- Backs the standing leg of a flat cable band, 38 mm wide, that follows a lift of 300 mm. The band rolls up and down its front.
- Datum: the lower of two M4 threads in an upright post behind it; the upper is 120 mm above. x points toward the lift.
- The band's middle is at x = 34.1. With the lift down, it leaves the guide at 16 mm below the datum.
- A bought clamp holds the band's end: two M4 threads at x = 10.6 and 57.6, 152 mm up.
- Behind, a clip for the descending leads has its M4 screw at x = 40.1, 105 mm up.
- A cover's inside is at x = -6.3; the moving carriage's edge is at x = 65.1.
- Load: the band's light pressure.
- 150 a year.

All this needs is a flat, smooth face with holes in the right places, so it is one laser-cut sheet without a bend. 5052-H32 is light and stiff enough here.

The sheet is 68 mm wide. That fills the space from just inside the cover to 3 mm short of the carriage, and supports the band over its full width. It is 190 mm tall: it starts 14 mm below the band's lowest point of contact and ends 8 mm above the clamp's screws.

The clip's screw lies in the band's path, so its head must be flush. An M4 countersink is 2.2 mm deep, and in 3.04 mm sheet it leaves a rim under the head; in 1.9 mm sheet it would break through. The post's screws lie beside the band and can have ordinary heads. The clamp's screws enter from behind through plain 4.5 mm holes.

CAD program (CadQuery, mm):

```python
"""Band guide. Drawn flat, x across and y up; the band rolls on its front, and the standing leads come down behind it.

The front is the upper face, z = 3.04. The datum, the post's lower thread, is at x = -152.13, y = 100.
"""

import cadquery as cq

CLEARANCE = {3: 3.4, 4: 4.5, 5: 5.5, 6: 6.6, 8: 9.0}  # ISO 273 medium
FLAT_HEAD = {3: (6.72, 2), 4: (8.96, 2.5)}  # ISO 10642: head, key
COVER_T = 1.52
LID_T = 3.04
BAR_T = 12.7
BODY_W = 320
INSIDE = BODY_W / 2 - COVER_T
BAR_AT = INSIDE - BAR_T / 2  # middle of the bars behind the covers
TRUNK_CLIP = dict(d=15, t=1.2, w=12, reach=16, screw=4)
BAND_X = -118
BAND_ENDS = (108, 260)
BAND_CLAMP_H = 16
BAND_SCREW_X = 23.5
GUIDE_X = (-158, -90)
GUIDE_FOOT = 70
GUIDE_SCREW_Z = (100, 220)
GUIDE_CLIP_AT = (-128, 205)

BAND_SCREWS = [(BAND_X + side * BAND_SCREW_X, BAND_ENDS[1] - BAND_CLAMP_H / 2) for side in (-1, 1)]
GUIDE_HOLES = [(-BAR_AT, z) for z in GUIDE_SCREW_Z]
TRUNK_CLIP_SCREW = (GUIDE_CLIP_AT[0] + TRUNK_CLIP["reach"], GUIDE_CLIP_AT[1])

guide = (
    cq.Workplane("XY")
    .center(sum(GUIDE_X) / 2, (GUIDE_FOOT + BAND_ENDS[1]) / 2)
    .rect(GUIDE_X[1] - GUIDE_X[0], BAND_ENDS[1] - GUIDE_FOOT)
    .extrude(LID_T)
    .edges("|Z")
    .fillet(3)
    .faces(">Z")
    .workplane(origin=(0, 0, LID_T))
    .pushPoints(GUIDE_HOLES + BAND_SCREWS)
    .hole(CLEARANCE[4])
    .faces(">Z")
    .workplane(origin=(0, 0, LID_T))
    .pushPoints([TRUNK_CLIP_SCREW])
    .cskHole(CLEARANCE[4], FLAT_HEAD[4][0], 90)
)

result = guide
```
